All cables of a cart's power cabinet enter through its rear wall. Places are from the wall's middle; heights from the top of the mounting plate.

- The wall fits between end walls 792 mm apart, from −8 to 182 high. Bends of 4 mm inside radius run along the lower corners.
- Motor controllers stand at 295 and 110: one 21 mm cable each.
- Battery monitor at −25 and contactor at −108: one 16.5 mm lead each.
- Also a 9.5 mm charging lead, a 12 mm control cable, a 5 mm supply lead and nine signal cables of 5 or 6 mm. Most signals go to a board at −380 to −160.
- Power terminals are 60 high.
- Every cable has its own sealing gland, M12 to M32, with 9 mm of thread and a 5 mm nut.
- The cabinet must breathe through an M12 vent.

30 a year.

The glands set the thickness: 9 mm of thread less a 5 mm nut leaves 4 mm, so I take 3 mm sheet. It is S235, which welds to the cabinet, and the outline and all seventeen holes come from one laser cut.

I sort the holes into two levels. Thick leads enter at 68 to 72 mm, just above the terminals and, all but the charging lead, straight opposite their devices, so that stiff cable hardly bends. Signal cables enter at 145 mm, above them, at least 30 mm apart for the nuts. The control cable and the supply lead have places between, at 120 and 100. The vent is in the middle of the upper row.

Each hole is 0.3 mm over its thread, so the gland's seal covers the gap. The plate is 792 x 190 mm, and its lower corners have a 4 mm radius to lie in the cabinet's bends.

CAD program (FreeCAD, mm):

```python
"""Cabinet back."""

import FreeCAD as App
import Part
from FreeCAD import Vector

THIN = 6
HEAVY = 25
CABINET_Y = -1430
CABINET_L = 800
CABINET_H = 200
CABINET_T = 4
MOUNT_T = 8
CABINET_FLOOR = -MOUNT_T - CABINET_T
WALL_H = CABINET_FLOOR + CABINET_H - THIN
GLAND_WALL = 3
CONTROLLER_YS = (-1135, -1320)
CONTACTOR_Y = -1538
MONITOR_Y = -1455
POWER_GLAND_H, PHASE_GLAND_H, TRUNK_GLAND_H, SIGNAL_GLAND_H = 68, 72, 120, 145
CABINET_GLANDS = {  # in the back wall: each cable's gland, its place along the cart and its height
    "charge minus": ("Charge gland", -1055, PHASE_GLAND_H), "battery minus": ("Battery gland", MONITOR_Y, POWER_GLAND_H),
    "main in": ("Battery gland", CONTACTOR_Y, POWER_GLAND_H), "control in": ("Control gland", -1590, 100),
    "left phases": ("Phase gland", CONTROLLER_YS[0], PHASE_GLAND_H), "right phases": ("Phase gland", CONTROLLER_YS[1], PHASE_GLAND_H),
    **{lead: ("Signal gland", y, SIGNAL_GLAND_H) for lead, y in (("left brake", -1055), ("left hall", -1095), ("right brake", -1225), ("right hall", -1265),
                                                                  ("sensor", -1660), ("pilot", -1695), ("alarm", -1730))},
    "far sensor": ("Far end gland", -1595, SIGNAL_GLAND_H), "far alarm": ("Far end gland", -1625, SIGNAL_GLAND_H), "trunk": ("Trunk gland", -1790, TRUNK_GLAND_H)}
GLANDS = {"Control gland": (12, 15, 19, 5), "Far end gland": (12, 15, 19, 5), "Signal gland": (16, 20, 22, 6), "Charge gland": (20, 24, 26, 9.5),
          "Trunk gland": (20, 24, 26, 12), "Battery gland": (25, 30, 30, 16.5), "Phase gland": (32, 36, 35, 21)}  # thread, spanner, height, and the one cable that it seals
GLAND_HOLE, VENT_HOLE = {name: size[0] + 0.3 for name, size in GLANDS.items()}, 12.3


def holes(plate, d, *at):
    """Holes through a plate."""
    return plate.cut([Part.makeCylinder(d / 2, 2 * HEAVY, Vector(u, v, -HEAVY)) for u, v in at])


half = CABINET_L / 2 - CABINET_T
back = Part.makeBox(2 * half, WALL_H + MOUNT_T, GLAND_WALL, Vector(-half, -MOUNT_T, -GLAND_WALL / 2))
lower_corners = [e for e in back.Edges
                 if abs(e.CenterOfMass.y + MOUNT_T) < 0.01 and abs(e.CenterOfMass.z) < 0.01]
back = back.makeFillet(CABINET_T, lower_corners)
back = holes(back, VENT_HOLE, (0, SIGNAL_GLAND_H))
for name, y, z in CABINET_GLANDS.values():
    back = holes(back, GLAND_HOLE[name], (y - CABINET_Y, z))

result = back
Part.show(result)
```
